This plate carries about 10 kg of switchgear, is wired on the bench and then slid into an electrical box 677 mm wide and 925 high, 40 a year. From its middle, in mm, the box offers M5 standoffs at (±275, ±393); M4 screws hold three rails at x = −205 and 255 on y = 277.5, 84 and −285, five ducts at x = −175 and 225 on y = 377.5, 177.5, −10, −210 and −360, an upright duct at (−237, 365) and (−237, −350), and four relays at x = −170, −110, −50 and 10, y = −110 ± 23.8. A circuit board on M3 standoffs is centred at (160, −110) with holes at ±49 and ±44, an M5 earth screw sits at (250, −315), and each relay sheds 5 W into the plate, which must itself be earthed.

Everything is screwed from the front, and the back can't be reached once the plate is in its box. So the plate itself takes the threads: at 4 mm thick it gives M4 more than five turns, and the 26 screws of rails, ducts and relays need no nuts.

Galvanised steel conducts at its surface, so the earth screw and the rails make contact without scraping off paint. The same 4 mm spread the relays' 20 W, which saves separate heat sinks.

It is laser-cut to 570 × 810 with corners of 4, and then tapped. That leaves 7.25 of metal at the sides and 9.25 at top and bottom outside the fixing holes, and over 100 to spare in all, in width and in height, to slide it into the box.

The fixing holes are 5.5 for M5. Four holes of 4.2 take self-clinching standoffs, which lift the board clear of the metal.

CAD program (OpenSCAD, mm):

```openscad
/* Mounting plate. */

$fn = 96;

SIDES = [-1, 1];
CLEAR_5 = 5.5;  // clearance hole
STANDOFF_HOLE_3 = 4.2;  // self-clinching standoffs
MOUNT = [570, 810, 4];
DIN_ROWS = [277.5, 84, -285];
DIN_L = 480;
DIN_X = 25;
DUCT = [40, 60];
DUCT_PITCH = 15;
RISER_MID = 7.5;
RISER_L = 795;
DUCT_ROWS = [377.5, 177.5, -10, -210, -360];  // 30 from most terminals, for the ferrules and the fingers
DUCT_END = 40;
RELAY_ROW = -110;
BOARD = [110, 100];
RELAY_FIRST = -170;
RELAY_PITCH = 60;
BOARD_X = 160;

function corners(width, height) =
    [for (i = SIDES, j = SIDES) [i * width / 2, j * height / 2]];

MOUNT_SCREWS = corners(MOUNT.x - 20, MOUNT.y - 24);
RISER_X = DIN_X - DIN_L / 2 - DUCT.x / 2 - 2;
DIN_SCREWS = [for (y = DIN_ROWS, i = SIDES) [DIN_X + i * (DIN_L / 2 - 10), y]];
DUCT_SCREWS = [
    for (y = DUCT_ROWS, i = SIDES) [DIN_X + i * (DIN_L / 2 - DUCT_END), y],
    for (i = SIDES) [RISER_X, RISER_MID + i * (RISER_L / 2 - DUCT_END)]
];
RELAYS = [for (k = [0:3]) [RELAY_FIRST + RELAY_PITCH * k, RELAY_ROW]];  // on thermal paste: the plate spreads their 5 W each
RELAY_HOLES = [for (i = SIDES) [0, i * 23.8]];
RELAY_SCREWS = [for (relay = RELAYS, hole = RELAY_HOLES) relay + hole];
BOARD_HOLES = corners(BOARD.x - 12, BOARD.y - 12);
BOARD_SCREWS = [for (hole = BOARD_HOLES) [BOARD_X, RELAY_ROW] + hole];
EARTH_SCREW = [DIN_X + 15 * DUCT_PITCH, DIN_ROWS[2] - 30];

module holes(d, spots) {
    for (spot = spots)
        translate(spot)
            circle(d = d);
}

module rounded_rectangle(width, height, corner) {
    offset(r = corner)
        square([width - 2 * corner, height - 2 * corner], center = true);
}

module plate() {
    translate([0, 0, -MOUNT.z])
        linear_extrude(MOUNT.z)
            difference() {
                rounded_rectangle(MOUNT.x, MOUNT.y, 4);
                holes(CLEAR_5, MOUNT_SCREWS);
                holes(4, concat(DIN_SCREWS, DUCT_SCREWS, RELAY_SCREWS));
                holes(STANDOFF_HOLE_3, BOARD_SCREWS);
                holes(5, [EARTH_SCREW]);
            }
}

plate();
```
